Under the log bunk of a forestry carrier, this part turns with the bunk and passes its load down to the deck. From the swivel axis: a 60 mm bearing tube stands in the middle. Two upright lugs, 10 mm thick, have their inner faces 235 mm to left and right and run from 105 mm ahead to 100 mm behind. Below lies a plastic wear disc of 240 mm diameter. A fixed 25 mm peg stands up 95 mm to the right and must stop the swivel at 45° either way. The bunk carries 500 kg; with shocks doubled, each lug brings 4.9 kN. Grit and water get in everywhere. Plan for 150 a year.

The load comes down at two lugs and leaves through a disc between them, so the part is a plate bent over the disc's edge. I take 12 mm S355, laser-cut, with lugs and tube welded on before powder coating.

The lever from disc edge to lug is 120 mm: 4.9 kN × 0.12 m = 588 N m. The plate is about 227 mm wide there, which gives 108 MPa. A 70 mm hole on each side saves weight; at its middle the bending has fallen to 318 N m, and the remaining 150 mm carry 88 MPa.

The stop needs no extra part. An arc slot 26 mm wide at 95 mm radius runs round the peg, and its ends meet the peg at 45°. The slot is also the weakest place: the tongue of plate inside its arc is free and carries nothing, so the bending goes round the slot's ends, through two strips of about 37 and 38 mm. On these 75 mm the same 588 N m gives some 327 MPa, only 8% under the yield point of 355 MPa. A 10 mm plate would pass it, at 470 MPa. The ends are 210 mm long, a little more than the lugs, for the welds.

The model, in CadQuery:

```python
"""Turntable."""

import math
import cadquery as cq

SIDES = (-1, 1)
WELD_GAP = 0.3
PEG = 25
SPROCKET_HUB = 60
SWIVEL_RANGE = 45
SWIVEL_PEG_R = 95
TURNTABLE_T = 12
SWIVEL_HALF = 235


def polar(r, angle, about=(0, 0)):
    return (about[0] + r * math.cos(math.radians(angle)), about[1] + r * math.sin(math.radians(angle)))


def stop_slot(radius, start, end, peg):
    """An arc slot, 1 wider than its peg, whose ends the peg meets at these angles."""
    inset = math.degrees(0.5 / radius)
    start, end, half = start + inset, end - inset, (peg + 1) / 2
    middle = (start + end) / 2
    return (
        cq.Workplane("XY")
        .moveTo(*polar(radius + half, start))
        .threePointArc(polar(radius + half, middle), polar(radius + half, end))
        .threePointArc(polar(half, end + 90, polar(radius, end)), polar(radius - half, end))
        .threePointArc(polar(radius - half, middle), polar(radius - half, start))
        .threePointArc(polar(half, start - 90, polar(radius, start)), polar(radius + half, start))
        .close()
    )


end = SWIVEL_HALF + 10
slot = stop_slot(SWIVEL_PEG_R, 90 - SWIVEL_RANGE, 90 + SWIVEL_RANGE, PEG).extrude(TURNTABLE_T)

result = (
    cq.Workplane("XY")
    .polyline([(-108, -end), (102, -end), (122, 0), (102, end), (-108, end), (-122, 0)])
    .close()
    .extrude(TURNTABLE_T)
    .edges("|Z and (<X or >X)")
    .fillet(300)
    .edges("|Z and (<Y or >Y)")
    .fillet(8)
    .faces(">Z")
    .workplane(origin=(0, 0, 0))
    .hole(SPROCKET_HUB + WELD_GAP)
    .faces(">Z")
    .workplane(origin=(0, 0, 0))
    .pushPoints([(0, s * 175) for s in SIDES])
    .hole(70)
    .cut(slot)
)
```
